- The link between shoulder (J2) and elbow (J3) of a carton-handling robot.
- Datum: J2's axis and the arm's inner plane, x toward J3, which lies parallel at x = 610 mm.
- J2's gearbox output: 130 mm across, 4 mm past the plane, eight M12 threads on 100 mm, an 8 mm dowel. J3's: 90 mm, also 4 mm past, eight M8 on 66 mm, a 6 mm dowel.
- Both give off spent grease, at x = -27 and 590.5.
- Peak torque: 1,500 N m at J2, 610 at J3.
- Steel stop plates sit on the inner plane, with M12 screws at (112, 66), (129, -16), (485, 13) and (492, 44). Overruns load them with 18 and 8.5 kN.
- A 26 mm cable bundle enters from outside beside J2 and leaves through the inner face by an M40 fitting at (425, 28).
- A 5 mm cover lies in the outer side over each hub, on three M4 screws. An M5 screw at J2 earths the arm. The neighbours' zero notches, 3 mm wide, face the arm at 153° from x round J2 and at 0° round J3.
- 200 a year, no dies. The mill's travel is shorter than the link, but there is a long table.

The arm must be stiff in twist and hold cables, which suggests a closed box. Ductile iron, sand cast round one core, gives it without dies and takes the stops' blows.

- The box is 72 mm deep with walls of about 7 mm. Its ends are round, of 98 and 76 mm radius, and its sides lean 1.5° from the parting.
- Each hub has an 18 mm web under its screws. At J2, 1,500 N m on eight screws at 50 mm radius is 3.75 kN each, which friction carries.
- Teardrop openings outside let a driver reach the screws and the cables go in. With two 40 mm windows inside they also carry the core.
- The stop screws thread into solid bosses, 26 mm across, not into the wall.
- M10 x 1 plugs close the grease outlets.
- The arm is first clamped on the long table with its inner side up, where both hubs' seats are milled in one set-up, so that their axes stay parallel. Six M8 holes in the inner wall then hold it the other way up, while the outer side is milled.

The model, in CadQuery:

```python
"""Lower arm."""

import math
import cadquery as cq

ARM_LENGTH = 610


def polar(radius, angle):
    return radius * math.cos(math.radians(angle)), radius * math.sin(math.radians(angle))


def placed(x, y, angle, u, v=0.0):
    """The point (u, v) of a frame that sits at (x, y), turned by angle."""
    (ux, uy), (vx, vy) = polar(u, angle), polar(v, angle + 90)
    return x + ux + vx, y + uy + vy


PITCH = {3: 0.5, 4: 0.7, 5: 0.8, 6: 1, 8: 1.25, 10: 1.5, 12: 1.75}
CLEARANCE = {3: 3.4, 4: 4.5, 5: 5.5, 6: 6.6, 8: 9, 10: 11, 12: 13.5, 16: 18}
DRAFT, STOCK = 1.5, 3  # castings lean from their parting
LEAD = 0.8
PLUG = 10
INLET_HOLE = 40.5
NOTCH = 3
NOTCH_DEPTH = 2
NOTCH_LENGTH = 10
BOND = 5
BOND_DEPTH = 10
# spent grease leaves through the output, past the discs and bearings
SHOULDER_REDUCER = dict(out=130, out_pcd=100, out_screws=8, out_screw=12, dowel=8, grease=-27)
ELBOW_REDUCER = dict(out=90, out_pcd=66, out_screws=8, out_screw=8, dowel=6, grease=-19.5)

STOP_BLOCK_ANGLE = 243
ARM_OUTLINE = ((0, 0, 98, 100, 288), [(76, -79), (117, -68), (193, -53), (267, -42), (340, -34), (411, -31), (477, -36), (523, -46), (557, -59)],
               (ARM_LENGTH, 0, 76, -114, 78), [(559, 88), (494, 98), (413, 107), (330, 113), (245, 116), (176, 116), (90, 112), (34, 105)])
ARM_CROWN = ((0, 0, 86, 100, 288), [(72, -68), (114, -57), (191, -42), (266, -31), (339, -23), (411, -20), (479, -25), (526, -35), (562, -50)],
             (ARM_LENGTH, 0, 66, -114, 78), [(559, 70), (494, 69), (413, 67), (330, 64), (245, 62), (176, 62), (90, 69), (34, 81)])
ARM_CREASE = [(640, -99), (597, -73), (551, -46), (483, -10), (412, 20), (346, 41), (280, 58), (213, 71), (133, 80), (53, 84), (0, 83), (-70, 79)]
ARM_UNDER, ARM_PARTING, ARM_FLANK, ARM_TOP, ARM_WALL, ARM_STEP = 2, 28, 46, 74, 7, 3
ARM_PILOT, ARM_FLANGE, COVER_SEAT = 4, 22, 64
# a teardrop pocket and what lies in it
SHOULDER_END = dict(x=0, angle=13, radius=71, tip=95, tip_radius=31, well=122, pad=150, unit=SHOULDER_REDUCER)
ELBOW_END = dict(x=ARM_LENGTH, angle=161, radius=56, tip=73, tip_radius=28, well=92, pad=110, unit=ELBOW_REDUCER)
HUBS = (SHOULDER_END, ELBOW_END)
ARM_PADS, PAD_TOP, PAD_HEIGHT = [(183, 39, 101), (467, 43, 72)], 78, 11
PAD_SIZE, PAD_PITCH = (42, 15), 28
PAD_HOLES = [placed(*pad, u) for pad in ARM_PADS for u in (-PAD_PITCH / 2, PAD_PITCH / 2)]
ARM_TOOLING = [*PAD_HOLES[:2], PAD_HOLES[3], polar(112, 6), polar(112, 20), placed(ARM_LENGTH, 0, 166.5, 88)]  # hold it on the mill's table: under the pads, and in the throats beside both hubs
ARM_WINDOWS, WINDOW = [(215, 34), (425, 28)], 40  # carry the core; fingers draw the harness through the first, and it leaves by the second
STOP_SCREW = 12
STOP_BOSS = 26
STOP_BOSS_DEPTH = 18
ARM_STOPS = [*[placed(0, 0, 11.8, 123, v) for v in (-42, 42)], *[placed(ARM_LENGTH, 0, 166.7, 125, v) for v in (-16, 16)]]
ARM_ZEROS = [(0, STOP_BLOCK_ANGLE - 90, 90), (ARM_LENGTH, 0, 68)]  # arm upright, forearm square to it
ARM_BOND = polar(20, SHOULDER_END["angle"])
ARM_PLUGS = [(hub["x"] + hub["unit"]["grease"], 0) for hub in HUBS]  # grease outlets, under the hub covers


def lean(height):
    return abs(height) * math.tan(math.radians(DRAFT))


def disc(diameter, low, high, *points):
    return cq.Workplane("XY", origin=(0, 0, low)).pushPoints(points).circle(diameter / 2).extrude(high - low)


def cone(lower, upper, low, high, *points):
    """Cones between two diameters."""
    return cq.Workplane("XY").newObject(
        [cq.Solid.makeCone(lower / 2, upper / 2, high - low, cq.Vector(x, y, low)) for x, y in points]
    )


def tap_drill(size):
    return round(size - PITCH[size] + 0.001, 1)


def drill_depth(size, depth):
    return depth + math.ceil(2 * PITCH[size])


def between(a, b, share):
    return [between(u, v, share) for u, v in zip(a, b)] if isinstance(a, (tuple, list)) else a + (b - a) * share


def link_wire(outline, z, inset=0.0):
    """A link's outline at a height, drawn in by inset. Its sides leave the round ends smoothly."""

    def on(end, angle, by=inset):
        return cq.Vector(end[0], end[1], z) + cq.Vector(*polar(end[2] - by, angle), 0)

    ends, edges = outline[0::2], []
    for end, other, points in zip(ends, ends[::-1], outline[1::2]):
        first, last = end[3:]
        row = [on(end, last, 0), *[cq.Vector(*p, z) for p in points], on(other, other[3], 0)]
        inward = [
            cq.Vector(0, 0, 1).cross(((b - a).normalized() + (c - b).normalized()).normalized())
            for a, b, c in zip(row, row[1:], row[2:])
        ]
        ways = [cq.Vector(*polar(1, last + 90), 0), cq.Vector(*polar(1, other[3] + 90), 0)]
        side = [on(end, last), *[p + n * inset for p, n in zip(row[1:], inward)], on(other, other[3])]
        edges += [
            cq.Edge.makeThreePointArc(on(end, first), on(end, (first + last) / 2), on(end, last)),
            cq.Edge.makeSpline(side, tangents=ways),
        ]
    return cq.Wire.assembleEdges(edges)


def crown_wires(outline, crown, flank, top, inset=0.0):
    """The sections over which a link's flank rolls over into its crown."""
    return [
        link_wire(between(outline, crown, share), flank + (top - flank) * rise, inset * (1 - 0.5 * rise))
        for share, rise in ((0, 0), (0.13, 0.34), (0.37, 0.63), (0.67, 0.85), (1, 1))
    ]


def edge_wires(outline, flank, face, inset):
    """The sections of a rounded edge between a flank and a flat face."""
    return [
        link_wire(outline, flank + (face - flank) * rise, inset + abs(face - flank) * share)
        for share, rise in ((0, 0), (0.1, 0.42), (0.36, 0.76), (0.8, 1))
    ]


def skin(*stages):
    """One solid from lofts that follow on from each other."""
    lofts = [cq.Solid.makeLoft(wires, len(wires) == 2) for wires in stages]
    return cq.Workplane(obj=lofts[0].fuse(*lofts[1:], glue=True) if lofts[1:] else lofts[0])


def hub_plane(hub, z):
    """A workplane on the hub's axis, with x towards the pocket's tip."""
    return cq.Workplane(cq.Plane((hub["x"], 0, z), (*polar(1, hub["angle"]), 0), (0, 0, 1)))


def teardrop(hub, low, high, grow=0.0):
    big, small, tip = hub["radius"] + grow, hub["tip_radius"] + grow, hub["tip"]
    angle = math.degrees(math.acos((big - small) / tip))
    (x0, y0), (x1, y1) = polar(big, angle), polar(small, angle)
    return (
        hub_plane(hub, low)
        .moveTo(x0, y0)
        .threePointArc((-big, 0), (x0, -y0))
        .lineTo(tip + x1, -y1)
        .threePointArc((tip + small, 0), (tip + x1, y1))
        .close()
        .extrude(high - low)
    )


def hub_throat(hub, low, high):
    """The opening from the well to the pocket's tip."""
    width = 2 * hub["tip_radius"] - 4
    return hub_plane(hub, low).center(hub["tip"] / 2, 0).slot2D(hub["tip"] + width, width).extrude(high - low)


def lower_arm_form():
    under = edge_wires(ARM_OUTLINE, ARM_UNDER + 8, ARM_UNDER, lean(ARM_PARTING - ARM_UNDER - 8))
    widest = link_wire(ARM_OUTLINE, ARM_PARTING)
    crown = crown_wires(ARM_OUTLINE, ARM_CROWN, ARM_FLANK, ARM_TOP, lean(ARM_FLANK - ARM_PARTING))

    # behind the crease the crown lies a little lower
    behind = (
        cq.Workplane("XY", origin=(0, -2, ARM_TOP + 2))
        .spline(ARM_CREASE)
        .lineTo(-70, 140)
        .lineTo(720, 140)
        .lineTo(720, ARM_CREASE[0][1])
        .close()
        .val()
    )
    slope = cq.Vector(0, 1, -1)
    lower = crown_wires(ARM_OUTLINE, ARM_CROWN, ARM_FLANK - ARM_STEP, ARM_TOP - ARM_STEP)
    step = cq.Workplane(
        obj=cq.Solid.extrudeLinear(cq.Face.makeFromWires(behind), slope * (ARM_TOP - ARM_FLANK + 1))
    ).cut(skin([link_wire(ARM_OUTLINE, ARM_FLANK - ARM_STEP, -5), *lower[1:]]))

    form = skin(under[::-1], [under[0], widest], [widest, crown[0]], crown).cut(step)
    for hub in HUBS:
        high = ARM_UNDER + 2
        form = form.union(
            cone(hub["pad"] + 2 * lean(STOCK), hub["pad"] + 2 * lean(STOCK + high), 0, high, (hub["x"], 0))
        )
    high = ARM_UNDER + 4
    form = form.union(cone(STOP_BOSS + 2 * lean(2), STOP_BOSS + 2 * lean(2 + high), 0, high, *ARM_STOPS))
    for x, y, angle in ARM_PADS:
        form = form.union(
            cq.Workplane("XY", origin=(x, y, PAD_TOP - PAD_HEIGHT))
            .slot2D(*PAD_SIZE, angle)
            .extrude(PAD_HEIGHT, taper=DRAFT)
        )
    return form


def lower_arm_room():
    under = edge_wires(ARM_OUTLINE, ARM_UNDER + ARM_WALL + 5, ARM_UNDER + ARM_WALL, ARM_WALL + 0.5)
    crown = crown_wires(ARM_OUTLINE, ARM_CROWN, ARM_FLANK - 3, ARM_TOP - ARM_STEP - ARM_WALL + 1, ARM_WALL + 0.5)
    room = skin(under[::-1], [under[0], crown[0]], crown)
    for hub in HUBS:
        centre = (hub["x"], 0)
        room = (
            room.cut(cone(hub["pad"] + 8, hub["well"] + 8, 0, ARM_FLANGE + 2, centre))
            .cut(teardrop(hub, COVER_SEAT - 7, COVER_SEAT + 8, 4))
            .union(disc(hub["well"], COVER_SEAT - 8, ARM_TOP + 1, centre))
            .union(hub_throat(hub, COVER_SEAT - 8, ARM_TOP + 1))
        )
    return room.cut(disc(STOP_BOSS, 0, STOP_BOSS_DEPTH, *ARM_STOPS)).union(
        disc(WINDOW - 4, ARM_UNDER - 1, ARM_UNDER + ARM_WALL + 1, *ARM_WINDOWS)
    )


arm = lower_arm_form().cut(lower_arm_room())
for hub in HUBS:
    unit, centre = hub["unit"], (hub["x"], 0)
    screws = (
        cq.Workplane("XY", origin=(hub["x"], 0, 0))
        .polarArray(unit["out_pcd"] / 2, 180 / unit["out_screws"], 360, unit["out_screws"])
        .circle(CLEARANCE[unit["out_screw"]] / 2)
        .extrude(ARM_FLANGE)
    )
    cover_screws = hub_plane(hub, COVER_SEAT - 8).polarArray(hub["radius"] - 6, 60, 360, 3).circle(2).extrude(8)
    arm = (
        arm.cut(disc(unit["out"], 0, ARM_PILOT, centre))
        .cut(cone(unit["out"] + 2 * LEAD, unit["out"], 0, LEAD, centre))  # a lead-in chamfer
        .cut(disc(hub["well"] - 2, ARM_FLANGE, ARM_FLANGE + 3, centre))
        .cut(screws)
        .cut(disc(unit["dowel"], ARM_PILOT, ARM_PILOT + unit["dowel"], (hub["x"] + unit["out_pcd"] / 2, 0)))
        .cut(teardrop(hub, COVER_SEAT, COVER_SEAT + ARM_TOP))
        .cut(cover_screws)
    )

floor = ARM_UNDER + ARM_WALL + 1
arm = (
    arm.cut(disc(5, PAD_TOP - 18, PAD_TOP, *PAD_HOLES))
    .cut(disc(8, ARM_UNDER, floor, *ARM_TOOLING))
    .cut(disc(WINDOW, ARM_UNDER, floor, ARM_WINDOWS[0]))
    .cut(disc(INLET_HOLE, ARM_UNDER, floor, ARM_WINDOWS[1]))
    .cut(disc(PLUG, 0, ARM_FLANGE, *ARM_PLUGS))
    .cut(disc(STOP_SCREW, 0, STOP_BOSS_DEPTH + 1, *ARM_STOPS))
    # a blind thread, with the tap drill's run-on below it
    .cut(disc(tap_drill(BOND), ARM_FLANGE - drill_depth(BOND, BOND_DEPTH), ARM_FLANGE, ARM_BOND))
    .cut(disc(BOND, ARM_FLANGE - BOND_DEPTH, ARM_FLANGE, ARM_BOND))
)
for x, angle, start in ARM_ZEROS:
    u, v = placed(x, 0, angle, start + NOTCH_LENGTH / 2)
    arm = arm.cut(
        cq.Workplane("XY", origin=(u, v, 4 - NOTCH_DEPTH - 1))
        .slot2D(NOTCH_LENGTH + NOTCH, NOTCH, angle)
        .extrude(2 * NOTCH_DEPTH + 1)
    )

result = arm
```
